This is the upper half of a toy quadcopter's body and carries nearly everything else. Heights are from the floor, radii from the craft's axis; x points right.

- Lower shell: seam at 36, a 44.6 circle joined with a 52.6 × 28 rectangle along x.
- Four motors, 7 × 20, on the diagonals at radius 43.1, front faces at 48.8; shaft bush 2.2.
- Circuit board: top face 38.3, screws at (±19.3, ±7).
- Clear dome: radius 17, with a 38.4 flange whose top is at 44.2.
- Four eyes on the main axes at height 40.6: 6.2 across, rear ends at radius 65.3, ears 7.6 × 1.4 thick. Their leads run to the board.
- Basket: seats at 33.4, 69.5 out and 7.2 each side of every eye; four legs at radius 53.7 on the diagonals, with 1.4 screws reaching 35 through the lower shell, which ends there at 30.8.

Each motor pulls up 0.36 N and runs warm. Falls bring 0.8 J. The battery door can pull the left skirt outward with 28 N. Every gram costs flight time. 100,000 a year.

The loads are small except in falls and at the door, and mass matters, so this is one polypropylene moulding with 0.8 mm walls. Arms, struts and eye hoods are channels open downward: they are stiff for their weight, leave the mould in one direction and take the leads. A hook in each strut keeps those leads up.

Each motor sits in a sleeve of 6.9 mm bore. Three slotted jaws grip the can's front. Two ribs in the closed lower part of the sleeve keep their hold when the motor is warm. A lip over the can takes the thrust, and its 4.4 mm mouth clears the bush.

An eye slides outward in its hood until two ramps close behind its ears; a fork stops it in front. Two screw tubes a hood reach down to the basket's seats. Outriggers beyond the sleeves end in pegs for the leg screws: from 30.8 to 35 mm, less a 0.25 mm lead-in and a 1.1 mm point, 2.85 mm of full thread holds, just over two diameters.

The model, in CadQuery:

```python
"""Upper shell."""

import math
import cadquery as cq

DRAFT = 0.6  # degrees, on walls and bosses
CORE_DRAFT = 0.8  # degrees, where the piece shrinks onto pins and rims
SHUT_OFF = 2  # degrees, on the legs of the doorway in each eye's fork
WALL = 0.8
STATIONS = (0, 90, 180, 270)  # eyes and struts
DIAGONALS = (225, 315, 45, 135)  # arms, motors and feet: front left, front right, rear right, rear left
SCREW_D = 1.4
PILOT_D, CLEAR_D, COUNTERBORE_D, BOSS_D, GRIP = 1.1, 1.6, 3, 3.2, 1.2
EYE_Z, EYE_D, EYE_L, EYE_FRONT = 40.6, 6.2, 12, 77.3
EAR_SPAN = 7.6
EAR_T = 1.4
EYE_SQUEEZE = 0.1
CATCH_BARB = 0.55
CATCH_RAMP = 2
FOOT_XY = 38
LEG_TOP = 30
EYE_SCREW = (69.5, 7.2)
EYE_SEAT_Z = 33.4
TUB_R, TUNNEL_L, TUNNEL_W, TUNNEL_CORNER, TUB_EDGE, TUB_BLEND = 22.3, 52.6, 28, 2.5, 1.3, 2
SEAM_Z = 36
TOP_Z = 45
ARM_W = 6
ARM_Z1 = 43
ARM_EDGE = 1.2
ARM_ROOT = 18
ARM_BLEND = 0.8
MOTOR_XY = 30.5
HOLDER_D = 9.9
HOLDER_TOP = 49.5
HOLDER_LIP = 0.7
HOLDER_MOUTH = 4.4
SIDE_SLOTS = (90, 270)
SLOT_W = 1.6
SLOT_Z = 41.5
OUTRIGGER_W = 4
OUTRIGGER_TOP = 38.2
SOCKET_BORE = 3.5
STRUT_W, STRUT_Z, HOOK_X, HOOK_L, HOOK_REACH = 4.2, 41, 46, 2.6, 1.6
HOOD_X, HOOD_W, HOOD_TOP, HOOD_Z, EYE_TUBE_D, HOOD_EDGE = (59.5, 64, 71.8), 9.8, 45.6, (40.2, 37), 4.9, 0.6
MOTOR_R, FOOT_R = MOTOR_XY * math.sqrt(2), FOOT_XY * math.sqrt(2)
LENS_R = 17
CAN_D = 7
CAN_PRESS = 0.1
CAN_TOP, CAN_SEAT_L, CAN_RIB_ARC = HOLDER_TOP - HOLDER_LIP, 2.6, 20
BOARD_T = 0.8
BOARD_Z = 37.5
BOARD_TOP = BOARD_Z + BOARD_T
BOARD_SCREWS = [(x, y) for x in (-19.3, 19.3) for y in (-7, 7)]


def lean(height, angle=DRAFT):
    return abs(height) * math.tan(math.radians(angle))


def around(part, angles):
    turns = [part.val().rotate(cq.Vector(0, 0, 0), cq.Vector(0, 0, 1), a) for a in angles]
    return cq.Workplane("XY").newObject(turns)


def turned(profile, at=(0, 0), arc=360):
    """A body of revolution about an upright axis, from its (radius, height) corners."""
    body = cq.Workplane("XZ").polyline(profile).close().revolve(arc, (0, 0, 0), (0, 1, 0))
    return body.translate((at[0], at[1], 0))


def pin(d, z0, z1, at=(0, 0), draft=DRAFT):
    """A round boss or hole, d across at z0; it narrows toward z1, or widens if the draft is negative."""
    return turned([(0, z0), (d / 2, z0), (d / 2 - lean(z1 - z0, draft), z1), (0, z1)], at)


def block(x0, x1, width, z0, z1, y=0, corner=0, draft=DRAFT):
    """A rib or box of these sizes at z0; it narrows toward z1, or widens if the draft is negative."""
    if draft < 0:
        more = lean(z1 - z0, -draft)
        return block(x0 - more, x1 + more, width + 2 * more, z1, z0, y, corner, -draft)
    plan = cq.Sketch().rect(x1 - x0, width)
    if corner:
        plan = plan.vertices().fillet(corner)
    base = cq.Plane(origin=((x0 + x1) / 2, y, z0), xDir=(1, 0, 0), normal=(0, 0, z1 - z0))
    return cq.Workplane(base).placeSketch(plan).extrude(abs(z1 - z0), taper=draft)


def channel(x0, x1, width, z0, z1, edge):
    """A bar along x, width across at z0, drafted toward z1 and rounded there."""
    near, far = width / 2, width / 2 - lean(z1 - z0)
    section = (
        cq.Sketch()
        .polygon([(-near, z0), (near, z0), (far, z1), (-far, z1), (-near, z0)])
        .vertices(">Y")
        .fillet(edge)
    )
    return cq.Workplane("YZ", origin=(x0, 0, 0)).placeSketch(section).extrude(x1 - x0)


def arch(r, z0, x0, x1):
    """A round-topped doorway along x about an eye's axis; its legs spread down to z0."""
    side = r * math.cos(math.radians(SHUT_OFF))
    spring = EYE_Z + r * math.sin(math.radians(SHUT_OFF))
    foot = side + lean(spring - z0, SHUT_OFF)
    return (
        cq.Workplane("YZ", origin=(x0, 0, 0))
        .moveTo(-foot, z0)
        .lineTo(foot, z0)
        .lineTo(side, spring)
        .threePointArc((0, EYE_Z + r), (-side, spring))
        .close()
        .extrude(x1 - x0)
    )


def pilot(z, at, depth):
    """The cored hole of a thread-forming screw, with its lead-in, from the face at z."""
    return turned([(0, z), (SCREW_D / 2, z), (PILOT_D / 2 + lean(2, CORE_DRAFT), z + 0.25), (PILOT_D / 2 - lean(depth - 2.25, CORE_DRAFT), z + depth), (0, z + depth)], at)


def tub_outline(z, inset):
    """The body's plan, a disc blended into the tunnel, drawn at z and set in by this much."""
    r, half_l, half_w = TUB_R - inset, TUNNEL_L / 2 - inset, TUNNEL_W / 2 - inset
    # corner of the tunnel
    corner_x, corner_y = TUNNEL_L / 2 - TUNNEL_CORNER, TUNNEL_W / 2 - TUNNEL_CORNER
    bulge = (TUNNEL_CORNER - inset) * math.sqrt(0.5)
    mid_x, mid_y = corner_x + bulge, corner_y + bulge
    # blend between tunnel and disc
    reach = TUB_R + TUB_BLEND
    blend_y = TUNNEL_W / 2 + TUB_BLEND
    blend_x = math.sqrt(reach**2 - blend_y**2)
    middle = (math.atan2(-blend_y, -blend_x) - math.pi / 2) / 2
    hollow_x = blend_x + (TUB_BLEND + inset) * math.cos(middle)
    hollow_y = blend_y + (TUB_BLEND + inset) * math.sin(middle)
    disc_x, disc_y = blend_x * r / reach, blend_y * r / reach

    plan = cq.Workplane("XY", origin=(0, 0, z)).moveTo(half_l, -corner_y)
    for s in (1, -1):
        plan = (
            plan.lineTo(s * half_l, s * corner_y)
            .threePointArc((s * mid_x, s * mid_y), (s * corner_x, s * half_w))
            .lineTo(s * blend_x, s * half_w)
            .threePointArc((s * hollow_x, s * hollow_y), (s * disc_x, s * disc_y))
            .threePointArc((0, s * r), (-s * disc_x, s * disc_y))
            .threePointArc((-s * hollow_x, s * hollow_y), (-s * blend_x, s * half_w))
            .lineTo(-s * corner_x, s * half_w)
            .threePointArc((-s * mid_x, s * mid_y), (-s * half_l, s * corner_y))
        )
    return plan.close().val()


def tub(z, inset=0.0):
    """The body's skin from the seam to its top at z; with an inset, the room inside it."""
    end = z - inset
    outlines = [tub_outline(SEAM_Z, inset), tub_outline(end, inset + lean(end - SEAM_Z))]
    body = cq.Workplane(obj=cq.Solid.makeLoft(outlines, True))
    return body.faces(">Z").edges().fillet(TUB_EDGE - inset)


def at_arm_root(edge):
    """Whether an edge is where an arm meets the tub, off the seam."""
    center, top = edge.Center(), edge.BoundingBox().zmax
    return SEAM_Z + 0.1 < top < ARM_Z1 + 0.3 and math.hypot(center.x, center.y) < TUB_R + 2.7


def notch():
    """The gate under a strut, which a tongue of the lower shell closes, or of the battery door at the left."""
    return block(TUB_R - 3, TUNNEL_L, STRUT_W, SEAM_Z, STRUT_Z)


def motor_slots(z0, z1, angles):
    slot = block(CAN_D / 2 - 0.2, HOLDER_D, SLOT_W, z0, z1, draft=-DRAFT)
    return around(slot, angles).translate((MOTOR_R, 0, 0))


def sleeve_bore():
    """Three slotted jaws grip the can's front. Two ribs under the side slots grip it in the sleeve's closed foot,
    which is stiff enough to hold it when warm. The lip takes the thrust; a ledge in the lower shell holds the other end."""
    bore, grip, foot = (CAN_D - CAN_PRESS) / 2, CAN_TOP - CAN_SEAT_L, SLOT_Z - CAN_SEAT_L
    seat = turned([(bore + 0.6, foot - 1.8), (bore, foot), (bore, SLOT_Z), (bore + 0.6, SLOT_Z)], arc=CAN_RIB_ARC)
    core = turned([(0, SEAM_Z), (bore + 0.45, SEAM_Z), (bore + 0.3, grip - 0.8), (bore, grip), (bore, CAN_TOP), (HOLDER_MOUTH / 2 + 0.1, CAN_TOP), (HOLDER_MOUTH / 2 - 0.1, HOLDER_TOP + 1), (0, HOLDER_TOP + 1)])
    for a in SIDE_SLOTS:
        core = core.cut(around(seat, [a - CAN_RIB_ARC / 2]))
    return core.translate((MOTOR_R, 0, 0))


def upper_arm():
    """Motor sleeve, with the outrigger, whose peg goes into the lower shell over a leg."""
    return (
        pin(HOLDER_D, SEAM_Z, HOLDER_TOP, (MOTOR_R, 0))
        .faces(">Z")
        .edges()
        .fillet(0.6)
        .union(block(MOTOR_R, FOOT_R + OUTRIGGER_W / 2, OUTRIGGER_W, SEAM_Z, OUTRIGGER_TOP, corner=OUTRIGGER_W / 2 - 0.1, draft=3))
        .union(pin(SOCKET_BORE - 0.1, SEAM_Z, LEG_TOP + WALL, (FOOT_R, 0), 1.5))
        .cut(pilot(LEG_TOP + WALL, (FOOT_R, 0), OUTRIGGER_TOP - LEG_TOP - 2 * WALL))
        .cut(sleeve_bore())
        .cut(motor_slots(SLOT_Z, HOLDER_TOP + 1, (0, *SIDE_SLOTS)))
    )


def hook_window():
    inner = STRUT_W / 2 - WALL
    return block(HOOK_X - HOOK_L / 2 - 0.3, HOOK_X + HOOK_L / 2 + 0.3, HOOK_REACH + 0.3, STRUT_Z + WALL, TOP_Z + 1, inner - (HOOK_REACH + 0.3) / 2, draft=-DRAFT)


def eye_counterbore(y):
    return pin(COUNTERBORE_D, EYE_SEAT_Z + GRIP, HOOD_TOP + 1, (EYE_SCREW[0], y), -DRAFT)


def strut_room():
    return channel(TUB_R - 3, HOOD_X[0] + 2, STRUT_W - 2 * WALL, STRUT_Z - 1.5, TOP_Z - WALL, 0.3)


def hood_step():
    """Cuts a hood's skirt back on the side of the strut."""
    (x0, x1, _), z = HOOD_X, HOOD_Z[0]
    return (
        cq.Workplane("XZ")
        .polyline([(x0 - 1, SEAM_Z), (x1 + 0.3, SEAM_Z), (x1, z), (x0 - 1, z)])
        .close()
        .extrude(HOOD_W, both=True)
    )


def eye_catches():
    """Two ramps on a hood's side walls, which close behind the eye's soft ears."""
    x, tip, wall = EYE_FRONT - EYE_L - 0.05, EAR_SPAN / 2 - CATCH_BARB, HOOD_W / 2 - WALL / 2
    top = cq.Plane(origin=(0, 0, HOOD_TOP - WALL / 2), xDir=(1, 0, 0), normal=(0, 0, -1))
    return (
        cq.Workplane(top)
        .polyline([(x, tip), (x, wall), (x - CATCH_RAMP - 0.6, wall), (x - 0.6, tip)])
        .close()
        .extrude(HOOD_TOP - WALL / 2 - HOOD_Z[1] - 1.5, taper=DRAFT)
        .mirror("XZ", union=True)
    )


def sensor_hood():
    """Holds an eye by its ears between a fork and two catches; the screws in its two tubes go into the basket."""
    (x0, _, x2), z1, (screw_x, screw_y) = HOOD_X, HOOD_Z[1], EYE_SCREW
    fork = EYE_FRONT - EYE_L + EAR_T + 0.1
    hood = (
        block(x0, x2, HOOD_W, z1, HOOD_TOP)
        .faces(">Z")
        .edges()
        .fillet(HOOD_EDGE)
        .cut(block(x0 + WALL, x2 + 1, HOOD_W - 2 * WALL, z1, HOOD_TOP - WALL))
        .union(
            block(fork, fork + WALL, HOOD_W - WALL, z1 + 1, HOOD_TOP - 0.3, draft=-0.5)
            .cut(arch((EYE_D - EYE_SQUEEZE) / 2, SEAM_Z, fork - 1, fork + 2))
        )
        .union(eye_catches())
        .cut(hood_step())
    )
    for y in (-screw_y, screw_y):
        for z in (EYE_SEAT_Z, HOOD_TOP - 0.2):
            hood = hood.union(pin(EYE_TUBE_D, z1, z, (screw_x, y)))
        hood = (
            hood.union(block(screw_x - 1.4, screw_x + 1.4, 1.4, z1, HOOD_TOP - 0.7, math.copysign(HOOD_W / 2 + 0.2, y)))
            .cut(eye_counterbore(y))
            .cut(pin(CLEAR_D, EYE_SEAT_Z, EYE_Z, (screw_x, y), 0))
        )
    return hood


def make_upper_shell():
    inner = STRUT_W / 2 - WALL
    arm = channel(ARM_ROOT, MOTOR_R - CAN_D / 2 - 0.1, ARM_W, SEAM_Z, ARM_Z1, ARM_EDGE).cut(
        pin(HOLDER_D - 1, SEAM_Z, HOLDER_TOP, (MOTOR_R, 0))
    )
    shell = tub(TOP_Z).union(around(arm, DIAGONALS))
    shell = shell.edges().filter(at_arm_root).fillet(ARM_BLEND)
    shell = (
        shell.union(around(channel(TUB_R - 3, HOOD_X[0] + 0.5, STRUT_W, STRUT_Z, TOP_Z, 0.6), STATIONS))
        .cut(tub(TOP_Z, WALL))
        .cut(around(channel(ARM_ROOT, MOTOR_R, ARM_W - 2 * WALL, SEAM_Z, ARM_Z1 - WALL, ARM_EDGE - WALL), DIAGONALS))
        .union(around(upper_arm(), DIAGONALS))
        .union(around(sensor_hood(), STATIONS))
        .cut(around(strut_room(), STATIONS))
        .cut(around(notch(), STATIONS))
    )
    # a hook under each window keeps the leads in the strut
    hook = block(HOOK_X - HOOK_L / 2, HOOK_X + HOOK_L / 2, HOOK_REACH + 0.3, STRUT_Z, STRUT_Z + WALL, inner - (HOOK_REACH - 0.3) / 2)
    shell = shell.union(around(hook, STATIONS)).cut(around(hook_window(), STATIONS))
    for at in BOARD_SCREWS:
        shell = shell.union(pin(BOSS_D, BOARD_TOP, TOP_Z - 0.4, at, -DRAFT))
    for at in BOARD_SCREWS:
        shell = shell.cut(pilot(BOARD_TOP, at, TOP_Z - WALL - BOARD_TOP))
    return shell.cut(pin(2 * LENS_R + 0.3, SEAM_Z, TOP_Z + 1, draft=0))


result = make_upper_shell()
```
